Needed: 150 large output gears a year for the geared forearm of an industrial robot. Datum is the end face of the shaft that the gear sits on; plus points away from the shaft.

- Shaft: 80.04 diameter; ten M10 threads, 22 deep, on a 64 circle in its end.
- A bearing's inner ring on the shaft ends at −6. The gear must hold it through a 1 mm shim.
- Mating pinion: module 3, 15 teeth, profile shift +0.3, 20°, face from 14 to 70, centre distance 141. Ratio at least 5.2.
- A cable tube, 46.08 diameter, is pressed into the gear's middle.
- Torque 2,000 N m lasting, 4,000 peak, reversing, with very little play.
- Room: radius 127 from 12 on; radius 60 below that. Oil bath.

The centre distance leaves 2 x 141 / 3 − 15 = 79 teeth, a ratio of 5.27, with a shift of −0.3 to match the pinion. The tip diameter is 241.2.

At 2,000 N m the teeth carry 16.9 kN. On a 54 mm face that is about 1,200 MPa on the flanks, so the steel must be case-hardened: 16MnCr5, hobbed, hardened, then ground.

A 94 mm hub reaches back over the shaft's end with an 80.07 bore. That centres the gear closely and presses on the bearing's shim. The screws pass through a 33 mm thick middle. Plain steel faces would slip at 10 x 50 kN x 0.15 x 32 mm = 2.4 kN m, so I leave 0.2 mm for a diamond-coated shim, which raises that to 6.4.

The far side is dished 36 deep inside the rim. That saves weight and sinks the screw heads, while a web 18 thick carries the teeth.

CAD program (FreeCAD, mm):

```python
"""Third wheel. The end face of its shaft lies at z = 235, and +z points away from the shaft."""

import math
import FreeCAD as App
import Part
from FreeCAD import Vector

CLEARANCE = {3: 3.4, 4: 4.5, 5: 5.5, 6: 6.6, 8: 9, 10: 11, 12: 13.5, 16: 17.5, 20: 22}
CLOSE = 0.03


def polar(radius, angle):
    return Vector(radius * math.cos(math.radians(angle)), radius * math.sin(math.radians(angle)), 0)


def chamfered(profile):
    """Points (r, z) or (r, z, chamfer) as a plain polygon."""
    points = []
    for before, p, after in zip(profile[-1:] + profile[:-1], profile, profile[1:] + profile[:1]):
        for q in (before, after) if len(p) > 2 else ():
            share = p[2] / math.dist(p[:2], q[:2])
            points.append((p[0] + (q[0] - p[0]) * share, p[1] + (q[1] - p[1]) * share))
        points += [p] * (len(p) == 2)
    return points


def turned(profile):
    """A half section (r, z), revolved about z."""
    points = [Vector(r, 0, z) for r, z in chamfered(profile)]
    face = Part.Face(Part.makePolygon(points + points[:1]))
    return face.revolve(Vector(0, 0, 0), Vector(0, 0, 1), 360)


PRELOAD_SHIM = 1  # picked at assembly, so that a pair of taper roller bearings runs without play
FRICTION_SHIM = 0.2  # diamond-coated foil, which raises the friction in a bolted face to 0.4 and more
BACKLASH = 0.015


def tip_radius(module, teeth, shift):
    return module * (teeth / 2 + 1 + shift)


def toothed(module, teeth, shift, low, high):
    """A prism with involute flanks of 20 degrees, a tooth on +x. Its teeth reach beyond the tip circle."""
    pitch, pressure = module * teeth / 2, math.radians(20)
    tip = tip_radius(module, teeth, shift)
    base, root, rim = pitch * math.cos(pressure), tip - 2.25 * module, tip + 0.01
    half = (module * (math.pi / 2 + 2 * shift * math.tan(pressure)) - BACKLASH) / (2 * pitch) + math.tan(pressure) - pressure
    first, last = (math.sqrt((r / base) ** 2 - 1) for r in (root, rim))
    rolls = [first, (first + last) / 2, last]  # one arc, as the flank is nearly straight
    flank = [(base * math.hypot(1, roll), math.degrees(half - roll + math.atan(roll))) for roll in rolls]
    step, edges = 360 / teeth, []
    for k in range(teeth):
        rising = [polar(r, k * step - a) for r, a in flank]
        falling = [polar(r, k * step + a) for r, a in flank[::-1]]
        top = polar(rim + 0.2, k * step)
        following = polar(flank[0][0], (k + 1) * step - flank[0][1])
        edges += [
            Part.Arc(*rising).toShape(),
            Part.LineSegment(rising[-1], top).toShape(),
            Part.LineSegment(top, falling[0]).toShape(),
            Part.Arc(*falling).toShape(),
            Part.LineSegment(falling[-1], following).toShape(),
        ]
    face = Part.Face(Part.Wire(edges))
    face.translate(Vector(0, 0, low))
    return face.extrude(Vector(0, 0, high - low))


HOUSING_REAR = 225
MODULE, TEETH, SHIFT, LOW, HIGH = 3, 79, -0.3, 250, 304
REAR_CONE = HOUSING_REAR + 4
SHAFT_END = HOUSING_REAR + 10
WHEEL_CIRCLE = 64
WHEEL_WEB = 268
HARNESS_SEAT = 46
REAR_JOURNAL = (80 + 0.04) / 2
WHEEL_FACE, WHEEL_PILOT = SHAFT_END + FRICTION_SHIM, REAR_JOURNAL + CLOSE / 2
TIP = tip_radius(MODULE, TEETH, SHIFT)
WHEEL_3_PROFILE = [
    (WHEEL_PILOT, REAR_CONE + PRELOAD_SHIM, 0.6),
    (47, REAR_CONE + PRELOAD_SHIM),
    (47, LOW),
    (TIP, LOW, 1),
    (TIP, HIGH, 1),
    (101, HIGH),
    (97, WHEEL_WEB),
    (HARNESS_SEAT / 2, WHEEL_WEB, 0.6),
    (HARNESS_SEAT / 2, WHEEL_FACE),
    (WHEEL_PILOT, WHEEL_FACE),
]

# The seam of the blank lies in a tooth gap, so that no tooth is split
blank = turned(WHEEL_3_PROFILE)
blank.rotate(Vector(0, 0, 0), Vector(0, 0, 1), 180 / TEETH)
wheel = blank.common(toothed(MODULE, TEETH, SHIFT, REAR_CONE - 1, HIGH + 1))

WHEEL_3_HOLES = [
    Part.makeCylinder(CLEARANCE[10] / 2, WHEEL_WEB - SHAFT_END + 2, polar(WHEEL_CIRCLE / 2, 36 * k) + Vector(0, 0, SHAFT_END - 1))
    for k in range(10)
]

result = wheel.cut(WHEEL_3_HOLES)
Part.show(result)
```
